One end of a hoist's drum frame: this plate holds the drum's bearing ring on its inner face and the gearbox on its outer face. Datum is the drum's axis, x toward the girder, y down. M12 screws for ring, ties and gearbox lie at radius 203, at -161, -123, -59, -23, 60, 121 and 157 degrees. Dowels of 10 mm place the ring at radius 186 (-80 and 100 degrees) and the gearbox at (172, -150) and (-159, 165). They set a gear mesh that pushes with up to 20 kN. Motor and pinions enter through the middle and sweep 297 mm; a thrust ring of 320.5 mm bore lies on the inner face. The bearing ring is 400 mm across, with ears of 16 mm radius round its screws. M12 screws at x = 284, y = 47, -14, -95 and -137 join post and rope anchor; the trolley's side plate stands at x = 314. Sheet covers close the outer side, the top from there to x = -79 and the bottom to x = 142. The frame is lifted by a 20 mm hole at (-193, -152). A 6 mm cable passes through at (232, 70), in a grommet for a 14 mm hole. 600 a year.

I cut the plate from 6 mm S355 by laser and fold it. At 600 a year that needs no tool, and the folded lips give stiffness that a flat plate lacks. They are 43 mm deep, stand 218 mm above and below the axis, clear the bearing ring by 12 mm and carry the covers' screws.

The eye is 300 mm: the pinions pass with 1.5 mm to spare all round, and the thrust ring still has solid plate behind it. The front edge ends at x = 314, so it bears on the side plate and takes the drum's moment off the post screws.

Laser holes are too coarse for the mesh. The dowels' holes are milled in one set-up, 10.02 mm for the first of each pair. The second stands in a slot, 0.05 mm wider than the dowel, that points at the first. It stops turning without fighting over distance.

CAD program (build123d, mm):

```python
"""Gear end plate."""

from math import acos, atan2, cos, degrees, radians, sin
from build123d import *

CLEAR = {3: 3.2, 4: 4.5, 5: 5.5, 6: 6.6, 8: 9, 10: 11, 12: 13.5, 16: 17.5}
SIDE_X = 223
SIDE_T = 8
POST_W = 60
POST_IN = SIDE_X + SIDE_T
POST_X = POST_IN + POST_W / 2
POST_BOLT_Z = (171, 232, 313)
DRUM_X, DRUM_Z = -545, 218
PLATE_Y, PLATE_T, PLATE_R, PLATE_LIP = 192, 6, 8, 43
PLATE_FRONT, PLATE_BACK, LIP_END, PLATE_EYE = -POST_IN - DRUM_X, -257, -148, 300  # the front edge bears on the side plate, and takes the drum's moment off the screws
BULGE_R, CORNER_R, BULGE_FLAT = 620, 70, 4
LIFT_HOLE, LEAD_HOLE, GROMMET = (-193, 152), (232, 70), 14
COVER_SCREW_X = -105
PANEL_SCREW_X = (-60, 112)
LIP_SCREW_Y = 160
BOLT_R = 203
RING_DOWEL, RING_DOWEL_R, RING_DOWEL_ANGLES = (10, 20), 186, (-80, 100)  # they set the last mesh's centre distance
DOWEL_HOLE = 10.02  # in the end plates, a slip fit for each pair's first dowel
DOWEL_SLOT = (0.05, 1)  # a pair's second dowel stands in a slot: its side play and travel
GEAR_ANGLE, FOOT_ANGLE = -41, 18
TIE_ANGLES = (GEAR_ANGLE - FOOT_ANGLE, 60, GEAR_ANGLE + 180 - FOOT_ANGLE, -161)
TAPPED_ANGLES = (GEAR_ANGLE + FOOT_ANGLE, GEAR_ANGLE + 180 + FOOT_ANGLE, -123)
COWL_SCREW_R = 182
COWL_SCREW_ANGLES = (-90, 0, 90, 180)
FOOT_DOWELS = [(228, 0), (-228, 20)]  # the dowels take the pinion's force into the end plate
ANCHOR_SCREW_Z = 355
LOW = (Align.CENTER, Align.CENTER, Align.MIN)
CUT = Mode.SUBTRACT


def polar(r, *angles):
    return [(r * cos(radians(a)), r * sin(radians(a))) for a in angles]


RING_TIES, RING_TAPS, RING_DOWELS = polar(BOLT_R, *TIE_ANGLES), polar(BOLT_R, *TAPPED_ANGLES), polar(RING_DOWEL_R, *RING_DOWEL_ANGLES)
COWL_SCREWS = polar(COWL_SCREW_R, *COWL_SCREW_ANGLES)


def trail(start, heading, steps, t=0, side=0):
    """Edges along one face of a strip t thick. A step is a length, or (degrees to the left, inner radius)."""
    p, way, edges = Vector(*start), Vector(*polar(1, heading)[0]), []
    p += way.rotate(Axis.Z, 90) * side
    for step in steps:
        if isinstance(step, tuple):
            angle, r = step
            centre = p + way.rotate(Axis.Z, 90) * (r + t - side if angle > 0 else -r - side)
            mid, end = (centre + (p - centre).rotate(Axis.Z, angle * f) for f in (0.5, 1))
            edges.append(Edge.make_three_point_arc(p, mid, end))
            p, way = end, way.rotate(Axis.Z, angle)
        else:
            edges.append(Edge.make_line(p, p := p + way * step))
    return edges


def band(start, heading, steps, t):
    """The section of a folded sheet; its thickness lies to the left of the path."""
    right, left = trail(start, heading, steps, t), trail(start, heading, steps, t, t)
    return Face(Wire([*right, Edge.make_line(right[-1] @ 1, left[-1] @ 1), *left[::-1], Edge.make_line(left[0] @ 0, right[0] @ 0)]))


def drill(points, d, depth, into=(0, 0, -1)):
    with Locations(*[Plane(p, z_dir=into) for p in points]):
        Cylinder(d / 2, depth, align=LOW, mode=CUT)


def circles(points, d, mode=CUT):
    with Locations(*points):
        Circle(d / 2, mode=mode)


def bulge(edge, t=0):
    """The way round the frame's outer side from x = edge below to x = edge on top: start, heading, steps."""
    half = 15.0
    for _ in range(8):
        half = 90 - degrees(acos((DRUM_Z - CORNER_R - BULGE_FLAT * cos(radians(half))) / (BULGE_R - CORNER_R)))
    flat = edge - PLATE_BACK - BULGE_R * (1 - cos(radians(half))) - BULGE_FLAT * sin(radians(half)) - CORNER_R * cos(radians(half))
    corner = [flat, (90 - half, CORNER_R), BULGE_FLAT]
    return (edge, DRUM_Z + t), 180, [*corner, (2 * half, BULGE_R), *corner[::-1]]


LIP_SCREWS = [(COVER_SCREW_X, -DRUM_Z), (COVER_SCREW_X, DRUM_Z), *[(x, DRUM_Z) for x in PANEL_SCREW_X]]
POST_BOLTS = [(-POST_X - DRUM_X, DRUM_Z - z) for z in POST_BOLT_Z]
ANCHOR_SCREW = (-POST_X - DRUM_X, DRUM_Z - ANCHOR_SCREW_Z)
PLATE_DOWELS = [tuple(Vector(*p).rotate(Axis.Z, GEAR_ANGLE))[:2] for p in FOOT_DOWELS]


def dowel_slot(hole, at, d):
    """For a pair's second dowel: it points at the first one's hole."""
    with BuildSketch(mode=Mode.PRIVATE) as slot:
        with Locations(at):
            SlotCenterToCenter(DOWEL_SLOT[1], d + DOWEL_SLOT[0], rotation=degrees(atan2(at[1] - hole[1], at[0] - hole[0])))
    return slot.sketch


def end_plate(inward, *dowel_pairs, tie_hole=CLEAR[12]):
    """The outer face is z = 0; the lips along top and bottom point inward."""
    bend, relief = PLATE_R + PLATE_T, LIP_END - PLATE_T
    edge = DRUM_Z - bend
    with BuildPart() as plate:
        with BuildSketch():
            round_end = trail(*bulge(relief))
            notch = [(relief, -DRUM_Z), (relief, 4 - edge), (LIP_END, 4 - edge), (LIP_END, -edge), (PLATE_FRONT, -edge)]
            corners = notch + [(x, -y) for x, y in notch[::-1]]
            add(Face(Wire(round_end + [Edge.make_line(a, b) for a, b in zip(corners, corners[1:])])))
            circles([(0, 0)], PLATE_EYE)
            circles(RING_TIES, tie_hole)
            circles([*RING_TAPS, *POST_BOLTS, ANCHOR_SCREW], CLEAR[12])
            circles([(LIFT_HOLE[0], k * LIFT_HOLE[1]) for k in (-1, 1)], 20)
            circles(*((COWL_SCREWS, 5) if inward > 0 else ([LEAD_HOLE], GROMMET)))
            for hole, slot in dowel_pairs:
                circles([hole], DOWEL_HOLE)
                add(dowel_slot(hole, slot, RING_DOWEL[0]), mode=CUT)
        extrude(amount=inward * PLATE_T)
        for s in (-1, 1):
            with BuildSketch(Plane((LIP_END, 0, 0), x_dir=(0, s, 0), z_dir=(s * inward, 0, 0))):
                add(band((edge, 0), 0, [(90, PLATE_R), PLATE_LIP - bend], PLATE_T))
            extrude(amount=PLATE_FRONT - LIP_END, dir=(1, 0, 0))
        for x, y in LIP_SCREWS:
            drill([(x, y, inward * (PLATE_Y - LIP_SCREW_Y))], 6, PLATE_T, (0, -y, 0))
    return plate.part


result = end_plate(-1, RING_DOWELS, PLATE_DOWELS)
```
